Test-tube racks slide into a drained plastic tray and must stay in line under a moving outlet. Three parallel rails guide two racks, one on each side of the middle rail.

- Rail centres are 111 mm apart.
- The tray's side wall stands 9.3 mm from one outer rail's centre line, with a 1 mm radius at its foot.
- Each rack has a foot plate 104 mm wide and 6 mm thick. The body above it is 90 mm wide for the first 20 mm.
- A rack must not tip out, but must lift 2 mm to pass the tray's front rim.
- Spilled solvent on the tray's floor must not wet the foot plates.
- The tray is conductive PP. Two pegs, 2.9 mm at the root and 4 mm high, stand on each rail's centre line, 260 mm apart. No screw may pierce the floor.
- The two racks weigh 60 N together.
- Room along the tray: 325 mm.
- 2,400 a year.

One symmetrical section serves all three positions, since the middle rail guides a rack on either side. It is extruded in conductive PP, sawn to 300 mm, drilled and slotted. The same plastic as the tray lets it be welded down, with no screw through the floor.

The lower flange is 18 mm wide and 3 mm thick, and carries the foot plates clear of a spill. The 6 mm web leaves 105 mm between rails, so a 104 mm foot has 0.5 mm on each side. The upper flange is 15 mm wide and overlaps the foot by 4 mm, which stops a rack from tipping. The slot between the flanges is 9.5 mm high, so a 6 mm foot can lift 3.5 mm and clear the rim.

A 3 mm hole and a slot, both 5 mm deep and centred 20 mm from the rail's ends, drop over the pegs and place the rail for welding. Two round holes often wouldn't: they would leave 0.1 mm over the pegs' roots, while the 260 mm between moulded PP pegs scatters by about 0.5 mm. The slot is 3 mm wide and 5 mm long along the rail, which gives its peg 1 mm either way.

Both lower edges of the section have a 1 mm chamfer, so that the outer rail beside the tray's wall lies flat, whichever way round it is laid. The lower flange reaches 9 mm from the centre line, and a square edge would stand on the radius at the wall's foot, which would lift it by 0.2 mm. With the chamfer, the flange's underside ends at 8 mm, and the radius begins at 8.3 mm.

The model, in CadQuery:

```python
"""Rack rail."""

import cadquery as cq

RAIL_Y = (30, 330)
RAIL_H = 16
RAIL_PEGS = (20, 280)

# The lower edges' chamfers clear the radius at the foot of the tray's wall
RAIL_SECTION = [(-8, 0), (8, 0), (9, 1), (9, 3), (3, 3), (3, RAIL_H - 3.5), (7.5, RAIL_H - 3.5), (7.5, RAIL_H), (-7.5, RAIL_H), (-7.5, RAIL_H - 3.5), (-3, RAIL_H - 3.5), (-3, 3), (-9, 3), (-9, 1)]

rail = cq.Workplane("XZ").polyline(RAIL_SECTION).close().extrude(-(RAIL_Y[1] - RAIL_Y[0]))

peg_hole = cq.Workplane("XY").pushPoints([(0, RAIL_PEGS[0])]).circle(3 / 2).extrude(5)
peg_slot = cq.Workplane("XY").pushPoints([(0, RAIL_PEGS[1])]).slot2D(2 + 3, 3, 90).extrude(5)  # takes up the scatter of the pegs' distance

result = rail.cut(peg_hole).cut(peg_slot)
```
